- Seals the lift-off deck of a small toy boat against splashes and rain; fresh water.
- Rim line, mirrored about x = 0, in mm (y aft): bow (0, -144), then (3.3, -141.1), (6.7, -132.4), (11.7, -117.9), (17.9, -97.6), (24.6, -71.5), (29.6, -39.6), (31.3, -1.9), (29.8, 41.6), (23, 90.9), heading for (6, 146) but cut square at y = 125 with corners of about 2 mm radius.
- The hull offers a flat ledge, from 0.9 mm inside this line to a wall 0.7 mm outside it.
- The deck's skirt presses from 0.5 mm inside to 0.55 mm outside the line. Its foot stops 1.3 mm above the ledge.
- Deck bosses stand at least 2.4 mm inside the line.
- Twelve small screws close the joint.
- 50,000 a year.

The joint has to seal all round with only twelve small screws between thin plastic rims, so the ring must be soft and follow the rim line exactly. I press it in silicone, which stays elastic under a lasting squeeze and doesn't mind water. A cut strip would leave a joint to leak, and bends badly round the 2 mm stern corners.

The section is 1.6 mm high. The skirt stops 1.3 mm above the ledge, so the squeeze is 0.3 mm, or 19%. That takes up waviness in the rims without asking much of the screws.

It is about 1.5 mm wide, from just under 1.0 mm inside the rim line to 0.55 mm outside. This covers the skirt's foot, save 0.05 mm at its outer edge where the ring's top leans in, clears the deck's bosses, and leaves 0.15 mm to the outer wall for the silicone to bulge into. The sides lean very slightly, so the ring lifts out of the mould.

CAD program (FreeCAD, mm):

```python
"""Deck gasket."""

import math
import FreeCAD as App
import Part
from FreeCAD import Vector

WALL = 1.0
LINES_END = 146
LINES = [(16, -90.5, (3.8, 8.3, 13.4, 17.8, 20.8, 22.2, 21.3, 18, 12.5, 4.5)),
         (31, -117.5, (3.2, 6.8, 12, 17.8, 22.5, 25.3, 25.6, 22.8, 16.4, 5.5)),
         (45, -133, (3.1, 6.4, 11.4, 17.6, 23.7, 27.5, 28.4, 26.1, 19.3, 6)),
         (65, -144, (3.3, 6.7, 11.7, 17.9, 24.6, 29.6, 31.3, 29.8, 23, 6))]
STERN_KNUCKLE = (125, 59.5)
LEDGE_Z, REBATE = 64.6, 0.7  # seat of the gasket
GASKET_T = 1.6
SKIRT = REBATE - 0.15
STATIONS = [k / 10 for k in range(-10, 11)]


def line_points(z, bow, breadths):
    across = [-b for b in reversed(breadths)] + [0, *breadths]
    return [Vector(x, bow + (LINES_END - bow) * t * t, z) for x, t in zip(across, STATIONS)]


def spline(points, parameters):
    curve = Part.BSplineCurve()
    curve.interpolate(Points=points, Parameters=parameters)
    return curve


def sheer(out, z):
    """The outline of the rim at level z, grown by out."""
    line = spline(line_points(*LINES[-1]), STATIONS)
    corner_r, stern = 2, STERN_KNUCKLE[0]
    last = math.sqrt((stern - 0.7 * corner_r - LINES[-1][1]) / (LINES_END - LINES[-1][1]))
    steps = [last * k / 24 for k in range(-24, 25)]
    ways = [line.getDN(t, 1).normalize() for t in steps]
    points = []
    for t, way in zip(steps, ways):
        p = line.value(t)
        points.append(Vector(p.x + way.y * out, p.y - way.x * out, z))
    flat = Vector(line.value(last).x - corner_r, stern + out, z)
    flat_port = Vector(-flat.x, flat.y, z)

    # the corner arc leaves the side along its tangent; its middle lies on the
    # bisector of tangent and chord
    chord = flat - points[-1]
    bisector = ways[-1] + chord * (1 / chord.Length)
    mid = points[-1] + bisector * (chord.Length / bisector.Length ** 2)
    mid_port = Vector(-mid.x, mid.y, z)

    return Part.Wire([spline(points, steps).toShape(),
                      Part.Arc(points[-1], mid, flat).toShape(),
                      Part.LineSegment(flat, flat_port).toShape(),
                      Part.Arc(flat_port, mid_port, points[0]).toShape()])


def rim_band(out0, z0, out1, z1):
    return Part.makeLoft([sheer(out0, z0), sheer(out1, z1)], True, True)


gasket = rim_band(SKIRT, LEDGE_Z, SKIRT - 0.05, LEDGE_Z + GASKET_T)
gasket = gasket.cut(rim_band(-WALL, LEDGE_Z - 1, -WALL + 0.1, LEDGE_Z + GASKET_T + 1))

result = gasket
Part.show(result)
```
